A solar toy car drives its rear axle through one open pair of spur gears. This request is for the larger gear. Datum: the gear's face toward the car, with distances outward along the axle.

1. The mate is an 8-tooth pinion, module 0.5, 20° pressure angle, 5.2 mm over its tips, with a root radius of 1.35 mm and teeth 0.81 mm thick on the 4 mm pitch circle. It spans -1.1 to 3.9 mm.
2. The ratio is 4.75. Centres are nominally 11.7 mm apart but range from 11.5 to 11.9 mm, and the pair must run freely throughout.
3. The axle is a plain 2 mm steel shaft. A pupil slides the gear on by thumb.
4. A 5 mm collar bears on the datum face. The wheel's hub, about 5 mm across, bears on the gear at 4.0 mm.
5. The wheel's rim begins at 5.5 mm. The floor is 15 mm below the axis; stay 4 mm above it.
6. Axle torque is 0.64 mN·m at most. There is no grease.

Quantity: 200,000 a year.

A ratio of 4.75 on 8 teeth means 38 teeth. Acetal runs dry against plastic or steel and moulds fine teeth cleanly.

The wide range of centres decides the tooth form. I thin the teeth and lengthen them to a 20.2 mm tip diameter. At 11.5 mm the tips still clear the pinion's root by 11.5 - 10.1 - 1.35 = 0.05 mm. At 11.9 mm the two tip circles still overlap by 0.8 mm. My teeth are 0.71 mm thick on the pitch circle, so at 11.5 mm the flanks keep a backlash of 1.57 - 0.71 - 0.81 = 0.05 mm.

The tooth load is tiny, so a 1.5 mm face is enough. A 5 mm hub carries the length on to 4 mm, where the wheel bears.

The bore has six crush ribs, 1.9 mm across, but only over 1.5 mm at the toothed end. The rest is plain at 2.05 mm and guides the gear straight. Ribs along the full length would make it too stiff for a thumb. Driving needs only 0.64 mN·m / 1 mm = 0.64 N of grip at the shaft.

The part in CadQuery (millimetres):

```python
"""Axle gear. The flat face lies on z = 0, the hub points to -z."""

from math import acos, cos, degrees, pi, radians, sin, tan
import cadquery as cq

DRAFT = 1
PUSH_BORE_D, PUSH_GRIP_D = 2.05, 1.9  # the bore clears the shaft, and its crush ribs grip it
CRUSH_RIBS, CRUSH_SHARE = 6, 0.25  # they take so little of the bore's round that a hand can push the piece on
BORE_LEAD = 0.3
MODULE, PRESSURE_ANGLE = 0.5, 20
DEDENDUM, TOOTH_THINNING, ROOT_ROUND, UNDERCUT = 0.8, 0.08, 0.25, 0.05
GEAR_TEETH, GEAR_D, GEAR_W = 38, 20.2, 1.5
GEAR_L, GEAR_HUB_D, GEAR_HUB_R = 4, 5, 0.3
GEAR_GRIP_L = 1.5  # the ribs are this short so that a thumb slides the gear on


def polar(r, angle):
    return r * cos(radians(angle)), r * sin(radians(angle))


def turned(*points):
    """A solid of revolution about z from its (r, z) profile."""
    return cq.Workplane("XZ").polyline(points).close().revolve(360, (0, 0), (0, 1))


def ribbed_bore(bore_d, grip_d, length):
    """A push-on bore with a moulded straight knurl: its ribs crush, and so take up the moulding's scatter without splitting the hub."""
    groove_w = grip_d * sin(pi * (1 - CRUSH_SHARE) / CRUSH_RIBS)
    groove = cq.Workplane("XY").center(bore_d / 2, 0).rect(bore_d / 2, groove_w).extrude(length)
    bore = cq.Workplane("XY").circle(grip_d / 2).extrude(length)
    for k in range(CRUSH_RIBS):
        bore = bore.union(groove.rotate((0, 0, 0), (0, 0, 1), k * 360 / CRUSH_RIBS))
    return bore.intersect(cq.Workplane("XY").circle(bore_d / 2).extrude(length))


def push_bore(bore_d, grip_d, length, lead):
    """A ribbed bore along z with a lead-in at both mouths."""
    r = grip_d / 2
    return (
        ribbed_bore(bore_d, grip_d, length)
        .union(turned((0, 0), (r + lead, 0), (0, r + lead)))
        .union(turned((0, length), (0, length - r - lead), (r + lead, length)))
    )


def guide_bore(bore_d, mouth, ribs_from):
    """The plain part of a bore for the axle: from a lead-in at z = mouth up to a ramp onto the ribs."""
    r = bore_d / 2
    return turned((0, mouth), (r + BORE_LEAD, mouth), (r, mouth + BORE_LEAD), (r, ribs_from), (0, ribs_from + r))


def spur_outline(teeth, outside_d, shift=0):
    """Involute teeth with round roots, the first on +x; under the base circle the flanks are undercut, to clear the tips of the mate."""
    pressure = radians(PRESSURE_ANGLE)
    pitch_r = MODULE * teeth / 2
    base_r, root_r, tip_r = pitch_r * cos(pressure), pitch_r + MODULE * shift - DEDENDUM, outside_d / 2
    thickness = MODULE * (pi / 2 + 2 * shift * tan(pressure)) - TOOTH_THINNING

    def half_angle(r):
        roll = acos(min(base_r / r, 1))
        return degrees(thickness / 2 / pitch_r + tan(pressure) - pressure - tan(roll) + roll)

    fillet_r = root_r + ROOT_ROUND
    start_r = max(base_r, fillet_r)
    neck = half_angle(start_r) - (degrees(UNDERCUT / fillet_r) if fillet_r < start_r else 0)
    radii = [start_r + (tip_r - start_r) * (k / 5) ** 1.5 for k in range(6)]
    outline = cq.Workplane("XY").moveTo(*polar(fillet_r, -neck))
    for tooth in range(teeth):
        at, step = tooth * 360 / teeth, 360 / teeth
        rising = [polar(r, at - half_angle(r)) for r in radii]
        falling = [polar(r, at + half_angle(r)) for r in reversed(radii)]
        if fillet_r < start_r:
            outline = outline.lineTo(*rising[0])
        outline = (
            outline.spline(rising[1:], includeCurrent=True)
            .threePointArc(polar(tip_r, at), falling[0])
            .spline(falling[1:], includeCurrent=True)
        )
        if fillet_r < start_r:
            outline = outline.lineTo(*polar(fillet_r, at + neck))
        outline = outline.threePointArc(polar(root_r, at + step / 2), polar(fillet_r, at + step - neck))
    return outline.close()


teeth, bore = spur_outline(GEAR_TEETH, GEAR_D), push_bore(PUSH_BORE_D, PUSH_GRIP_D, GEAR_L, BORE_LEAD)
relief = guide_bore(PUSH_BORE_D, -GEAR_L, -BORE_LEAD - GEAR_GRIP_L)
hub_end_r = GEAR_HUB_D / 2 - (GEAR_L - GEAR_W) * tan(radians(DRAFT))
hub = turned((0, -GEAR_W), (GEAR_HUB_D / 2, -GEAR_W), (hub_end_r, -GEAR_L), (0, -GEAR_L))

result = (
    teeth.extrude(-GEAR_W)
    .union(hub)
    # the hub's two circles, at its root and at its end
    .edges(cq.selectors.BoxSelector((-1, -1, -GEAR_L - 1), (1, 1, 0)))
    .fillet(GEAR_HUB_R)
    .cut(bore.translate((0, 0, -GEAR_L)))
    .cut(relief)
)
```
